- Holds one lamp above the deck of a small underwater vehicle, pointing ahead.
- Datum: on the deck's top, at the axis of an M4 screw that comes up through the deck and stands 9 mm proud.
- The lamp's axis is level and crosses the screw's axis 32 mm up.
- The lamp is gripped by its neck, 18 mm across and 15 mm long. The beam must be able to turn a little sideways when the vehicle is set up.
- A side plate stands 17.8 mm outboard, with an open window beside the lamp. Hex keys can reach the lamp from inboard, and through this window.
- The lamp weighs under 100 g. Expect bumps in handling.
- Sea water to 300 m; 200 a year.

One screw below and one round neck above suggest an upright plate with a hole. It is milled from 8 mm 6061-T6, tapped in a jig, tumbled and anodised. The plate's thickness takes up about half of the neck, so the lamp can also slide a little before it is locked.

The foot is 12 x 8 mm, with an M4 thread 11 mm deep for the 9 mm of screw. With just one screw, the holder can be turned to aim the beam before it is tightened.

The hole is 18.1 mm for the 18 mm neck. An M3 set screw holds the lamp, and it needs metal to work in. The ring is therefore lopsided: about 5 mm thick on the inboard side, where the key reaches, and 2 mm on top and outboard. That also keeps the outboard edge 11 mm from the axis, well clear of the side plate. Fillets of 4 and 6 mm lead from the leg into the ring.

CAD program (FreeCAD, mm):

```python
"""Lamp holder. The origin is on the lamp's axis, in the middle of the plate's thickness and 32 mm over the brief's datum.
x points inboard and y up, so AHEAD and PORT mean inboard and up here."""

import math
import FreeCAD as App
import Part
from FreeCAD import Vector

PITCH = {2: 0.4, 2.5: 0.45, 3: 0.5, 4: 0.7, 5: 0.8, 6: 1, 8: 1.25}
AHEAD = Vector(1, 0, 0)
PORT = Vector(0, 1, 0)
DECK_Z, DECK_T = 227, 16
DECK_TOP = DECK_Z + DECK_T / 2
LAMP_Z = 267
LAMP_NECK_R = 9
HOLDER_T = 8


def outline(corners):
    """A face through (u, v) or (u, v, corner radius)."""
    points = [Vector(c[0], c[1], 0) for c in corners]
    turns = []
    for k, c in enumerate(corners):
        here = points[k]
        r = c[2] if len(c) > 2 else 0
        if not r:
            turns.append([here])
            continue
        back = (points[k - 1] - here).normalize()
        on = (points[(k + 1) % len(points)] - here).normalize()
        half = back.getAngle(on) / 2
        middle = (back + on).normalize()
        turns.append([here + back * (r / math.tan(half)), here + middle * (r / math.sin(half) - r), here + on * (r / math.tan(half))])
    edges = []
    for k, t in enumerate(turns):
        start = turns[k - 1][-1]
        if (t[0] - start).Length > 1e-6:
            edges.append(Part.LineSegment(start, t[0]).toShape())
        if len(t) == 3:
            edges.append(Part.Arc(*t).toShape())
    return Part.Face(Part.Wire(edges))


def drilled(shape, at, into, d, depth):
    return shape.cut(Part.makeCylinder(d / 2, depth, at, into))


def tapped(shape, at, into, d, depth, pitch=None):
    """A blind thread, and the tap drill's hole two pitches beyond it."""
    pitch = pitch or PITCH[d]
    shape = drilled(shape, at, into, d, depth)
    return drilled(shape, at, into, round(d - pitch + 0.01, 1), depth + 2 * pitch)


drop = LAMP_Z - DECK_TOP
profile = outline([(-6, -drop), (6, -drop), (6, -17, 4), (14, -8, 6), (14, 11, 9), (-11, 11, 10.5), (-11, -7, 6), (-6, -15, 4)])
profile.translate(Vector(0, 0, -HOLDER_T / 2))
holder = profile.extrude(Vector(0, 0, HOLDER_T))
holder = holder.cut(Part.makeCylinder(LAMP_NECK_R + 0.05, HOLDER_T + 2, Vector(0, 0, -HOLDER_T / 2 - 1)))
holder = tapped(holder, Vector(0, -drop, 0), PORT, 4, 11)
holder = drilled(holder, Vector(0, 0, 0), AHEAD, 3, 15)

result = holder.removeSplitter()
Part.show(result)
```
